Please design the needle for a drug injector, 10 million a year. Measure everything from its butt.

A plastic holder is moulded round it from 0.8 to 23.2 mm and has to keep it against 5 N of drag, without glue. At rest it passes through a silicone seal with a 1.05 mm free bore, between 47.5 and 50 mm. The underside of a solid rubber membrane lies at 57 mm and its outer face at 62.2 mm.

The needle advances 21 mm through the seal, this membrane and a second one, then returns. At rest its point stays at least 1 mm behind the membrane; advanced, it stands 12 to 16 mm beyond the outer face. It enters the seal from behind at assembly. It may not cut cores out of the rubber, nor may its opening bridge the membrane. It sees up to 25 N of push, passes 1 ml/s and holds at most 0.05 ml. Drugs may contain ethanol.

A length of 55.5 mm leaves the point 1.5 mm behind the membrane and puts it 14.3 mm beyond the outer face when advanced.

Drawn stainless 304 tube, 1.3 mm outside with a 0.15 mm wall, holds 0.785 x 55.5 = 44 mm³. Over the 32 mm beyond the holder it buckles at about 42 N, even without the seal's support. A 0.9 mm tube with the same wall would go at about 12 N.

The end is bent 10 degrees on an 8 mm radius, which brings the back wall and its point onto the axis, so that it finds the seal's bore. An 18 degree bevel then faces almost sideways and parts the rubber. Two facets sharpen the point. The opening is under 4 mm long, less than the membrane's 5.2 mm.

Three ground rings, 0.05 mm deep, key the tube: 5 N on about 0.6 mm² is 8 MPa. A 25 N push also leans on the grip of the shrunk plastic, to be tested. Electropolishing comes last.

The part in build123d (millimetres):

```python
"""Cannula."""

from math import cos, radians, sin, tan
from build123d import *

CANNULA_D = 1.3  # stock tube at the top of the 18 gauge range, for the nominal 1.27
CANNULA_WALL = 0.15
CANNULA_L = 55.5
TIP_BEND, TIP_BEND_R, BEVEL, FACET, FACET_ROLL = 10, 8, 18, 25, 45
RING_ZS, RING_W, RING_DEPTH = (3, 6, 9), 1, 0.05
TIP_L = (TIP_BEND_R + CANNULA_D / 2) / tan(radians(TIP_BEND)) - TIP_BEND_R / sin(radians(TIP_BEND))
SHAFT_L = CANNULA_L - TIP_L * cos(radians(TIP_BEND)) - (TIP_BEND_R + CANNULA_D / 2) * sin(radians(TIP_BEND))
GRINDS = (BEVEL, 0), (FACET, FACET_ROLL), (FACET, -FACET_ROLL)


def cannula_rings():
    """Shallow ground grooves, which the plastic holder's melt fills to key the cannula"""
    with BuildPart() as rings:
        with BuildSketch(Plane.XZ), Locations([(CANNULA_D / 2, z) for z in RING_ZS]):
            Rectangle(2 * RING_DEPTH, RING_W)
        revolve()
    return rings.part


with BuildPart() as cannula:
    with BuildLine(Plane.YZ):
        Line((0, 0), (0, SHAFT_L))
        bend = CenterArc((-TIP_BEND_R, SHAFT_L), TIP_BEND_R, 0, TIP_BEND)
        Line(bend @ 1, bend @ 1 + (bend % 1) * (TIP_L + CANNULA_WALL))
    with BuildSketch():
        Circle(CANNULA_D / 2)
        Circle(CANNULA_D / 2 - CANNULA_WALL, mode=Mode.SUBTRACT)
    sweep()
    add(cannula_rings(), mode=Mode.SUBTRACT)
    # a non-coring lancet point: the opening faces sideways, and the point enters the seal's bore freely
    for angle, roll in GRINDS:
        face = Location((0, 0, CANNULA_L), (TIP_BEND, 0, roll)) * Rot(X=90 - angle)
        split(bisect_by=Plane(face), keep=Keep.BOTTOM)

result = cannula.part
```
